Reinforce the place where an upright post meets the underside of a level chord in the floor truss of a moving cab. With the chord's centre line as datum, the chord is a 60 mm square steel tube that runs through, and the post is 80 mm wide and starts 30 mm below; their outer faces are flush and nothing stands in front of them. About 2.3 kN of cab weight, motion included, passes through the joint in cycles. Four are needed a year.

The weak places are the two inside corners between post and chord, where the butt weld ends and a varying load would start a crack. The plate covers both.

It starts as a 50 mm wide tongue on the post, 150 mm below the chord's centre, and widens upward. About 100 mm down it passes the post's edges, and near the chord it is some 125 mm wide. So the load flows into the chord gradually, beyond the post's own 80 mm. The narrow tongue leaves 15 mm of post face on each side for its weld.

Above the chord the plate has an upstand, stepped to 140 mm over the centre line. Nothing is fixed to it and no load passes through it, so it should be left off before the plate is made. The chord's top is at 30 mm, so the plate should end level at 40 mm, which leaves a 10 mm ledge for the weld along the chord.

Since the faces are flush, a flat 5 mm S355 blank is enough, laser-cut with 6 mm corners, deburred, welded and painted. Turned over, it serves the opposite truss.

The model, in build123d:

```python
"""Saddle gusset."""

import math
from build123d import *

Z = Vector(0, 0, 1)
LOW = (Align.CENTER, Align.CENTER, Align.MIN)
EDGE_BREAK, SHORT_CUT = 0.25, 180  # large plates are deburred by hand round their rims, and in windows and slots whose cut is longer than this; small plates are tumbled
NODE_T = 5


def tan(degrees):
    return math.tan(math.radians(degrees))


def facing(point, normal):
    return Plane(Vector(point), z_dir=Vector(normal))


def drill(holes):
    for hole in holes:
        with Locations(facing(hole.at, hole.way)):
            Cylinder(hole.drill / 2, hole.drilled, align=LOW, mode=Mode.SUBTRACT)
            if hole.thread:
                Cylinder(hole.thread[0] / 2, hole.depth, align=LOW, mode=Mode.SUBTRACT)
            if hole.blind:
                with Locations((0, 0, hole.drilled)):
                    Cone(hole.drill / 2, 0, hole.drill / 2 / tan(59), align=LOW, mode=Mode.SUBTRACT)


def plate(outline, thickness, corner=0, windows=(), holes=()):
    """A flat piece on z = 0. outline: (length, width), or its corners; windows: (x, y, diameter) or (x, y, length, width, corner radius)."""
    with BuildPart() as piece:
        with BuildSketch() as blank:
            if isinstance(outline[0], tuple):
                area = sum(a[0] * b[1] - b[0] * a[1] for a, b in zip(outline, (*outline[1:], outline[0])))
                Polygon(*(outline if area > 0 else outline[::-1]), align=None)
            else:
                Rectangle(*outline)
            if corner:
                fillet(blank.vertices(), corner)
            cut_windows(windows)
        extrude(amount=thickness, dir=Z)
        drill(holes)
    return piece.part


def cut_windows(windows, mode=Mode.SUBTRACT):
    for x, y, *size in windows:
        with Locations((x, y)):
            if len(size) == 1:
                Circle(size[0] / 2, mode=mode)
            else:
                RectangleRounded(*size, mode=mode)


blank = plate(((-25, -150), (25, -150), (70, -20), (70, 70), (-10, 70), (-10, 140), (-60, 140), (-60, -20)), NODE_T, 6)

with BuildPart() as piece:
    add(blank)
    flats = piece.faces().filter_by(Plane.XY).sort_by(Axis.Z)
    chamfer([edge for face in (flats[0], flats[-1]) for wire in face.wires() if wire.length > SHORT_CUT for edge in wire.edges()], EDGE_BREAK)

result = piece.part
```
